- The winding shaft of a small clockwork toy: fingers turn it at one end, and the spring turns it back.
- Positions run along its axis from the middle of the motor case (mm).
- Knob: 1.95 bore, pressed on, floor of the bore at −30.0, mouth at −22.8.
- Spring-side bearing: 2.15 hole from −7.5 to −5.85, opening into a 3.6 recess on its inner side. A lead-in widens the hole to 2.35 at the recess floor.
- Ratchet hub: 1.98 bore, pressed on from the other end, to lie exactly from −5.1 to 0.2.
- Main gear: turns loose on the shaft, 2.15 bore, 0.3 to 5.25.
- Gear-side bearing: 2.15 hole, 5.4 to 7.5. A moving leg passes at 7.9.
- Loads: 100 N mm of twist; 90 N pull on the knob.
- 100,000 a year, indoors.

All the running holes are 2.15 mm, so a plain 2.0 mm shaft serves them with 0.15 mm of play. In steel, 100 N mm gives 16 × 100 / (π × 2³) = 64 MPa, and the pull gives 29 MPa.

The hub needs a stop at −5.1, and the pull needs a shoulder inside the case. One collar does both: 3.2 mm across and 0.6 mm thick, from −5.7 to −5.1, with 0.15 mm of float in the recess. At 90 N it presses on the recess floor with about 24 MPa.

At this volume I upset the collar from wire. Turning would cut the whole length down from 3.2 mm bar. The shaft is knurled under the knob and the ratchet hub only, and stays smooth where the gear and bearings run. A smooth shaft would be only 0.05 mm larger than the knob's bore and 0.02 mm larger than the hub's, with friction alone to carry the twist. The knurls are straight, with 30 teeth, 2.1 mm across the crests and 1.9 mm across the roots. They bite in both bores, by 0.15 and 0.12 mm, and the knob's end still passes through its 2.15 mm bearing. Reckoned on a plain 1.9 mm core, the twist gives 74 MPa, and locally more in the sharp roots; the pull gives at most 32 MPa.

It ends at 7.5, level with its bearing and 0.4 mm short of the leg. Both ends have a 0.2 mm lead-in for pressing.

CAD program (CadQuery, mm):

```python
"""Arbor."""

import math

import cadquery as cq

WALL = 1.0
FLOAT = 0.15  # end float on each side of a wheel
ARBOR_D, ARBOR_END = 2.0, -30.0
SHAFT_CHAMFER = 0.2
ARBOR_COLLAR_D = 3.2
COLLAR_LENGTH = 0.6
CASE_HALF = 6.4
CASE_FLOOR = CASE_HALF - WALL
HUB_FROM = 2 * FLOAT - CASE_FLOOR
COLLAR_FROM = HUB_FROM - COLLAR_LENGTH
ARBOR_BOSS_HEIGHT = 1.1
KNOB_MOUTH, HUB_TO = -22.8, 0.2
KNURL_D, KNURL_ROOT_D, KNURL_TEETH = 2.1, 1.9, 30  # the crests pass through the knob's bearing
KNURL_MARGIN = 0.3  # from each end of a bore
KNURLS = [(ARBOR_END + KNURL_MARGIN, KNOB_MOUTH - KNURL_MARGIN), (HUB_FROM + KNURL_MARGIN, HUB_TO - KNURL_MARGIN)]


def stepped_section(steps, point=SHAFT_CHAMFER):
    """Half section of a spindle from (from, to, diameter) steps, with a lead-in at each end."""
    corners = [(d / 2, z) for start, end, d in steps for z in (start, end)]
    (first_r, first_z), (last_r, last_z) = corners[0], corners[-1]
    return cq.Workplane("XZ").polyline([
        (0, first_z), (first_r - point, first_z), (first_r, first_z + point), *corners[1:-1],
        (last_r, last_z - point), (last_r - point, last_z), (0, last_z),
    ]).close()


# It runs in both walls of the case. The collar takes a pull on the knob, and the ratchet hub is pressed up to it
arbor = stepped_section([
    (ARBOR_END, COLLAR_FROM, ARBOR_D),
    (COLLAR_FROM, HUB_FROM, ARBOR_COLLAR_D),
    (HUB_FROM, CASE_HALF + ARBOR_BOSS_HEIGHT, ARBOR_D),
]).revolve(360, (0, 0, 0), (0, 1, 0))

# Straight knurls under the knob and the ratchet hub, in place of the smooth shaft
knurl_points = [
    (d / 2 * math.cos(angle), d / 2 * math.sin(angle))
    for k in range(KNURL_TEETH)
    for d, angle in (
        (KNURL_D, 2 * math.pi * k / KNURL_TEETH),
        (KNURL_ROOT_D, 2 * math.pi * (k + 0.5) / KNURL_TEETH),
    )
]
for start, end in KNURLS:
    plane = cq.Workplane("XY", origin=(0, 0, start))
    smooth = plane.circle(ARBOR_D).extrude(end - start)
    knurl = plane.polyline(knurl_points).close().extrude(end - start)
    arbor = arbor.cut(smooth).union(knurl)

result = arbor
```
